Two parallel plates, 64 mm apart, carry the pin by which a crane lifts a 3 t underwater robot: 30 kN on the pin, half of it on each plate. Each plate stands on two cross beams, 80 mm wide and level on top, whose middles lie 255 mm behind and 190 mm ahead of the normal lifting point. The pin is 40 mm thick, and a 34 mm sling must pass under it. A keeper plate locks the pin with two M8 screws, 50 mm apart, on a line 30 mm from the pin's axis. Tools of different weight shift the balance, so the lifting point must move about 100 mm either way. Four plates are made a year, for use in fresh water.

Moving the lifting point could take a slider, but a row of holes has no slide to seize, and a pin that rusts in is drawn by the M12 thread in its end. Three 40 mm holes, 110 mm apart, do it, each with its own pair of M8 threads for the keeper below.

The holes lie 80 mm above the beams, which leaves 60 mm under the pin for the 34 mm sling. The top edge is 60 mm above the holes' centres. With 15 kN at the middle hole the plate bends by 15 × 255 × 190/445 = 1,633 N·m. Through that hole, 15 mm of S355 sees about 37 MPa, and the pin bears on it at 15,000/(40 × 15) = 25 MPa. That leaves ample reserve for a jerk of the crane.

The plate is laser-cut, 525 mm long at its foot so that it covers both beams fully, and welded down. The pin holes are drilled and reamed through both plates afterwards, so they line up.

CAD program (FreeCAD, mm):

```python
"""Lift rail. Three holes let the sling be moved to trim the robot for a heavier or lighter tool.

The plate lies flat: x is the robot's forward, y its up, both from the robot's origin, and z the plate's thickness.
The normal lifting point is at (-90, 1250), and the beams' tops are at y = 1170. The pin holes are drawn as reamed."""

from math import acos, atan2, cos, hypot, sin
import FreeCAD as App
import Part
from FreeCAD import Vector

SIGNS = (1, -1)  # right, then left
TUBE = 80
LIFT_BEAM_YS, LIFT_BEAM_Z = (-345, 100), 1130
LIFT_Y, LIFT_Z, LIFT_STEP, LIFT_RAIL_T = -90, 1250, 110, 15  # the pin stands over the centre of mass
PIN = 40
KEEPER_BITE = 7
KEEPER_HOLES = (17, 25)


def straight(first, second):
    """The ends of the line that runs from one circle (x, y, r) to the next, with both on its left."""
    (x0, y0, r0), (x1, y1, r1) = first, second
    a = atan2(y1 - y0, x1 - x0) - acos((r0 - r1) / hypot(x1 - x0, y1 - y0))
    return Vector(x0 + r0 * cos(a), y0 + r0 * sin(a), 0), Vector(x1 + r1 * cos(a), y1 + r1 * sin(a), 0)


def lobes(circles):
    """The face whose outline runs anticlockwise round circles (x, y, r): r = 0 is a corner."""
    following_circles = circles[1:] + circles[:1]
    lines, edges = [straight(*both) for both in zip(circles, following_circles)], []
    for (start, end), (following, _), (x, y, r) in zip(lines, lines[1:] + lines[:1], following_circles):
        edges.append(Part.LineSegment(start, end).toShape())
        if r > 0:
            centre = Vector(x, y, 0)
            outward = (end - centre) + (following - centre)
            outward.normalize()
            edges.append(Part.Arc(end, centre + outward * r, following).toShape())
    return Part.Face(Part.Wire(edges))


def pierce(d, points):
    """Cutters for round holes through the plate."""
    return [Part.makeCylinder(d / 2, LIFT_RAIL_T, p) for p in points]


def pin_hole(at, d, keeper_angle):
    """Cutters for a pin's hole and the two M8 threads of its keeper plate."""
    turn = App.Rotation(Vector(0, 0, 1), keeper_angle)
    keepers = [at + turn.multVec(Vector(d / 2 - KEEPER_BITE + KEEPER_HOLES[0], s * KEEPER_HOLES[1], 0)) for s in SIGNS]
    return pierce(d, [at]) + pierce(8, keepers)


rear, front, foot = LIFT_BEAM_YS[0] - TUBE / 2, LIFT_BEAM_YS[1] + TUBE / 2, LIFT_BEAM_Z + TUBE / 2
outline = lobes([(rear, foot, 0), (front, foot, 0), (LIFT_Y + LIFT_STEP, LIFT_Z, 60), (LIFT_Y - LIFT_STEP, LIFT_Z, 60), (rear + 20, foot + 50, 20)])
rail = outline.extrude(Vector(0, 0, LIFT_RAIL_T))

holes = []
for k in (-1, 0, 1):
    holes += pin_hole(Vector(LIFT_Y + k * LIFT_STEP, LIFT_Z, 0), PIN, -90)
rail = rail.cut(holes)

result = rail
Part.show(result)
```
